Everything that moves in a small camera gimbal hangs from this plate, which itself hangs on four soft dampers. Datum: the yaw axis at the plate's top face; x back, y sideways, in mm.

- Dampers at (±24.5, ±25.2): 9 mm necks that grip 1.1 mm, with 12.2 mm lips, 1 mm thick, underneath.
- On top lie a circuit board and a motor housing, 22.6 mm wide and reaching x = 28. Below hangs a round bearing cover.
- Housing and cover each have two 3.07 mm posts at (0, ±8.6), which enter 0.8 mm from their own side and set both on the yaw axis.
- Screws: M1.6 through the posts and at (−11.2, 0); M2, flush below, at (24.8, ±8).
- A ribbon socket, 3.2 × 5 × 1 mm, hangs from the board at (6, 2.4). A turning hub of 7.4 mm rises 0.4 mm above the plate's underside, which lies at −2.
- Handling pulls with up to 47 N at one damper's place. 20,000 a year.

Housing and cover must share one axis, so both locate in the same two holes: 3.1 mm, reamed right through. Their posts enter 0.8 mm from each side and don't meet in the 2 mm plate.

The plate is an A380 die casting, faced on top where the board is clamped, then painted with the two 3.1 mm holes plugged, since paint would use up the posts' 0.03 mm of play. A relief 0.6 mm deep clears the board's underside. A window of 15.6 × 11 mm lets the shaft, socket and ribbon through and clears the turning hub. The M2 holes are countersunk from below.

Four solid spokes, 14 mm wide, reach the dampers. Their ends are recessed from below to leave a 1.1 mm floor, so the lips lie almost flush.

Handling sets their section. 47 N × 24 mm, at the housing's rim, over 9.3 mm³ gives 121 MPa, three quarters of A380's yield of about 160. A firm push would bend spokes 7.4 mm wide: with a 3 mm slot to lighten each, 47 N × 19 mm over 2.9 mm³ gives 308 MPa, and even solid ones see 47 N × 20 mm over 4.9 mm³, about 190 MPa. The solid 14 mm spokes cost about 3 g more than the slotted ones.

The part in CadQuery (millimetres):

```python
"""Lower plate."""

import cadquery as cq
from math import atan2, copysign, degrees, hypot

DRAFT = 1.5
CORE_DRAFT = 3
STOCK = 0.3  # left on the faces that are machined
CORNER = 0.8
SEAM = 0.3  # round of a casting's outer edges that run beside another piece
M16, M2 = 1.6, 2
CLEAR = {M16: 1.8, M2: 2.2}
POST_SEAT = 3.1
BOSS_R = 2.2
BALL_X, BALL_Y = 25.2, 24.5
CUP_D = 16
CUP_BORE = 12.8
SEAT_D = 9
SEAT_T = 1.1
PLATE_T, PLATE_WAIST, SPOKE_W = 2, 26, 14  # the spokes are solid and wide, so that a firm push doesn't bend them
PLATE_RELIEF, PLATE_WINDOW = 0.6, (-6.6, 9, 11)  # from, to, width
PLATE_SINK_D = 4.6  # countersink for ISO 10642 M2
YAW_R = 11.3
NOSE_X = -11.2
NOSE_R = 2.5
YAW_L = 28
YAW_CORNER = 2.5
YAW_ROOM_R = 9.2
YAW_POSTS, YAW_TAIL_SCREWS = [(0, 8.6), (0, -8.6)], [(24.8, 8), (24.8, -8)]
BALLS = [(-BALL_X, -BALL_Y), (BALL_X, -BALL_Y), (BALL_X, BALL_Y), (-BALL_X, BALL_Y)]
SEATS = [(y, -x) for x, y in BALLS]  # the balls in the yaw joint's frame


def plate_outline():
    """The screw's nose in front, the board's tail behind, and a spoke to each cup."""
    sketch = (
        cq.Sketch()
        .push([(YAW_L / 2, 0)])
        .rect(YAW_L, 2 * YAW_R)
        .reset()
        .push([(NOSE_X, 0)])
        .circle(NOSE_R)
        .reset()
        .rect(SPOKE_W, PLATE_WAIST)
    )
    for x, y in SEATS[:2]:  # each spoke runs on to the opposite cup
        sketch = sketch.rect(2 * hypot(x, y), SPOKE_W, angle=degrees(atan2(y, x)))
    return (
        sketch.push(SEATS)
        .circle(CUP_D / 2)
        .reset()
        .clean()
        # where the pieces meet
        .vertices(cq.selectors.BoxSelector((-YAW_L, -YAW_L, -1), (YAW_L - 0.5, YAW_L, 1)))
        .fillet(1.5)
        .reset()
        # the tail's corners
        .vertices(cq.selectors.BoxSelector((YAW_L - 0.5, -YAW_R - 1, -1), (YAW_L + 0.5, YAW_R + 1, 1)))
        .fillet(YAW_CORNER)
        .reset()
    )


def yaw_room():
    """A cored pocket round its bosses."""
    length = YAW_L - 2
    boss_x = YAW_TAIL_SCREWS[0][0] - BOSS_R
    boss_y = YAW_TAIL_SCREWS[0][1] - BOSS_R
    return (
        cq.Sketch()
        .circle(YAW_ROOM_R)
        .push([(length / 2, 0)])
        .rect(length, 2 * YAW_ROOM_R)
        .reset()
        .clean()
        .push(YAW_POSTS)
        .circle(BOSS_R, mode="s")
        .reset()
        .push([(x + BOSS_R, y + copysign(BOSS_R, y)) for x, y in YAW_TAIL_SCREWS])
        .rect(4 * BOSS_R, 4 * BOSS_R, mode="s")
        .reset()
        .clean()
        .vertices("<X or >X or <Y or >Y")
        .fillet(CORNER)
        .reset()
        # the screw bosses in the tail's corners
        .vertices(cq.selectors.BoxSelector((boss_x - 0.2, -boss_y - 0.2, -1), (boss_x + 0.2, boss_y + 0.2, 1)))
        .fillet(BOSS_R)
        .reset()
    )


def cast_lower_plate():
    x0, x1, width = PLATE_WINDOW
    plate = (
        cq.Workplane("XY", origin=(0, 0, STOCK))
        .placeSketch(plate_outline())
        .extrude(-(PLATE_T + STOCK), taper=DRAFT)
        .faces("<Z")
        .edges()
        .fillet(SEAM)
    )
    window = (
        cq.Workplane("XY", origin=((x0 + x1) / 2, 0, -PLATE_T))
        .placeSketch(cq.Sketch().rect(x1 - x0, width).vertices().fillet(2).reset())
        .extrude(PLATE_T + STOCK, taper=CORE_DRAFT)
    )
    room = (
        cq.Workplane("XY", origin=(0, 0, STOCK))
        .placeSketch(yaw_room())
        .extrude(-(STOCK + PLATE_RELIEF), taper=CORE_DRAFT)
    )
    seats = cq.Workplane("XY").pushPoints(SEATS).circle(SEAT_D / 2).extrude(PLATE_T, both=True)
    cups = (
        cq.Workplane("XY", origin=(0, 0, -PLATE_T))
        .pushPoints(SEATS)
        .circle(CUP_BORE / 2)
        .extrude(PLATE_T - SEAT_T, taper=CORE_DRAFT)
    )
    return plate.cut(window).cut(room).cut(seats).cut(cups)


# the top is machined flat
machined = cq.Workplane("XY").box(100, 100, 5, centered=(True, True, False))

result = (
    cast_lower_plate()
    .cut(machined)
    .faces("<Z")
    .workplane(origin=(0, 0, -PLATE_T))
    .tag("underside")
    .pushPoints(YAW_POSTS)
    .hole(POST_SEAT)
    .workplaneFromTagged("underside")
    .pushPoints([(NOSE_X, 0)])
    .hole(CLEAR[M16])
    .workplaneFromTagged("underside")
    .pushPoints(YAW_TAIL_SCREWS)
    .cskHole(CLEAR[M2], PLATE_SINK_D, 90)
)
```
